The panel nest is a shallow square box on a stand. Its top is 746 mm square, its base 758 mm square and 15 mm thick, and 70 mm lies between them. You are designing the four sides.

They should close the box against fibre dust, flush with the edge of the top, and carry that edge. Top, panel and the push of the tools come to about 500 N, shared by all four sides. From underneath, 4 x 40 countersunk wood screws come up through the base, three per side: one on the side's middle and one 270 mm to each side of it, all on a line 364 mm from the nest's centre. The faces above and below are flat board. The room is dry. We build five nests a year, so twenty sides, and I'd like them all alike.

Four identical sides can close a square either butted, each against the next, or mitred. Butted, the middle screw would sit 9 mm off each strip's own middle, so the ends are mitred. Each is an 18 mm MDF strip, 70 mm high, 746 mm long outside and 710 mm inside, cut at 45 degrees. One saw setting makes all twenty, and no raw end shows at the corners.

At 18 mm thick, flush with the top's edge, the wall's middle falls exactly on the screw line at 364 mm. That puts 7 mm of board on either side of a 4 mm screw. MDF splits easily when screwed into its edge, so the lower edge has three pilot holes, 2.8 mm in diameter and 28 mm deep. The 40 mm screw passes 15 mm of base and enters 25 mm, so it never reaches the bottom of its pilot.

The load hardly matters at this section. It presses both joints shut, with about 0.01 N/mm² on the edges. Glue along both edges keeps the sides in place, and the screws pull the lower joint together while the glue sets.

The model, in build123d:

```python
"""Nest wall. The origin is the middle of its lower edge, on the screw line 364 from the nest's centre; z is up, and the outside faces -y."""

from typing import NamedTuple
from build123d import *

UP = (0, 0, 1)
THREADS = {"M3": (3, 0.5, 2.5), "M4": (4, 0.7, 3.3), "M5": (5, 0.8, 4.2), "M6": (6, 1, 5), "M8": (8, 1.25, 6.8),
           "M10": (10, 1.5, 8.5), "M12": (12, 1.75, 10.2), "M20x1.5": (20, 1.5, 18.5), "G1/8": (9.73, 0.907, 8.8)}


class Bore(NamedTuple):
    """A drilled hole: its mouth, its direction, and how it is finished."""
    at: tuple
    along: tuple
    d: float
    depth: float
    through: bool = True
    thread: str = ""
    thread_depth: float = 0
    seat: tuple = ()                               # counterbore: diameter, depth
    sink: float = 0
    ream: bool = False
    flat: bool = False
    pointed: bool = False                          # a gallery that ends in the drill's point


WALL_H = 70
NEST_W = 746
WALL_T = 18
WALL_SCREW_PITCH = 270
WOOD_PILOT, WOOD_PILOT_L = 2.8, 28
WALL_HOLES = [Bore((k * WALL_SCREW_PITCH, 0, 0), UP, WOOD_PILOT, WOOD_PILOT_L, False) for k in (-1, 0, 1)]


def facing(at, z_dir, x_dir=None):
    return Plane(origin=at, x_dir=x_dir, z_dir=z_dir).location


def cut_holes(holes):
    for h in holes:
        with Locations(facing(h.at, -Vector(h.along))):
            if h.seat:
                CounterBoreHole(h.d / 2, h.seat[0] / 2, h.seat[1], h.depth)
            elif h.sink:
                CounterSinkHole(h.d / 2, h.sink / 2, h.depth, 90)
            else:
                Hole(h.d / 2, h.depth)
            if h.thread:
                Hole(THREADS[h.thread][0] / 2, h.thread_depth)
            if h.pointed:
                with Locations((0, 0, -h.depth)):
                    Cone(0, h.d / 2, 0.3 * h.d, align=(Align.CENTER, Align.CENTER, Align.MAX), mode=Mode.SUBTRACT)


with BuildPart() as wall:
    with BuildSketch():
        Trapezoid(NEST_W, WALL_T, 45)
    extrude(amount=WALL_H)
    cut_holes(WALL_HOLES)

result = wall.part
```
